- Closes the aileron servo's pocket under a drone's left wing and keeps the servo in place.
- Datum: the servo's output axis, at its output face. x runs aft, z along the axis away from the case; depth is measured down from the axis.
- Opening: x from -24.15 to 41.15 mm, z from -44.15 to 19.15 mm.
- The servo's lower face lies at depth 10 mm, 0.4 mm proud of the cover's seat.
- Holes for 2.2 mm tapping screws: x = -16 and 36, z = -2.5 and -33.
- A 22 mm arm points down and swings 20 degrees each way. A rod with a 12 mm eye leaves its tip, aft, at z = 10. The eye's screw must be reachable from the +z side.
- Stall torque 3.2 N m. Airflow of 121 km/h, rain.
- 40 a year.

The servo has no screws of its own here, so the cover is its clamp. A 2 mm plate, 65 x 63 mm, meets the servo 0.4 mm before it meets its seat, and four screws press the case into the pocket. At stall the case tries to turn with 3.2 N m. Over its 40 mm length that is about 80 N at one end, or 40 N on each of the two screws there.

The arm has to come out into the wind, so a blister with a 1.3 mm wall covers it. It is curved in front and open at the back, where the rod leaves. It stands 19 mm below the plate, which leaves 1.7 mm under the rod's eye.

A slot lets the arm through the plate. A 7 mm hole in the blister's side lines up with the eye's screw, so the link can be undone with the cover on. Plate and blister are sintered together in PA12, then filled and painted like the wing.

The part in CadQuery (millimetres):

```python
"""Left wing servo cover."""

import cadquery as cq

SERVO_LENGTH, SERVO_WIDTH, SERVO_HEIGHT = 40, 20, 37
SERVO_AXIS = 10
SPLINE_H = 7
COVER = 12
PLUG_ROOM = 7
ARM = 22
BALL_W = 6
ARM_PLANE = SPLINE_H + BALL_W / 2


def block(xs, ys, zs):
    return (
        cq.Workplane("XY")
        .box(xs[1] - xs[0], ys[1] - ys[0], zs[1] - zs[0], centered=False)
        .translate((xs[0], ys[0], zs[0]))
    )


def hood(wall, face):
    return (
        cq.Workplane("XY", origin=(0, 0, 1 + wall))
        .moveTo(wall - 23, face)
        .threePointArc((0.7 * wall - 18, 0.7 * wall - 25), (0, wall - ARM - 9))
        .lineTo(10, wall - ARM - 9)
        .lineTo(10, face)
        .close()
        .extrude(17 - 2 * wall)
    )


cover_screws = [
    (x, z)
    for x in (-SERVO_AXIS - 6, SERVO_LENGTH - SERVO_AXIS + 6)
    for z in (-2.5, 4 - SERVO_HEIGHT)
]

face = -COVER
xs, zs = (-24, SERVO_LENGTH + 1), (-SERVO_HEIGHT - PLUG_ROOM, 19)

arm_hole = cq.Workplane("XY", origin=(0, -ARM, ARM_PLANE)).circle(7 / 2).extrude(10)
screw_holes = cq.Workplane("XZ").pushPoints(cover_screws).circle(2.5 / 2).extrude(COVER)

cover = (
    block(xs, (face, -SERVO_WIDTH / 2), zs)
    .union(hood(0, face))
    .cut(hood(1.3, face))
    .cut(block((-11, 11), (face - 1, 0), (2.3, SPLINE_H + 2)))
    .cut(arm_hole)
    .cut(screw_holes)
)

result = cover
```
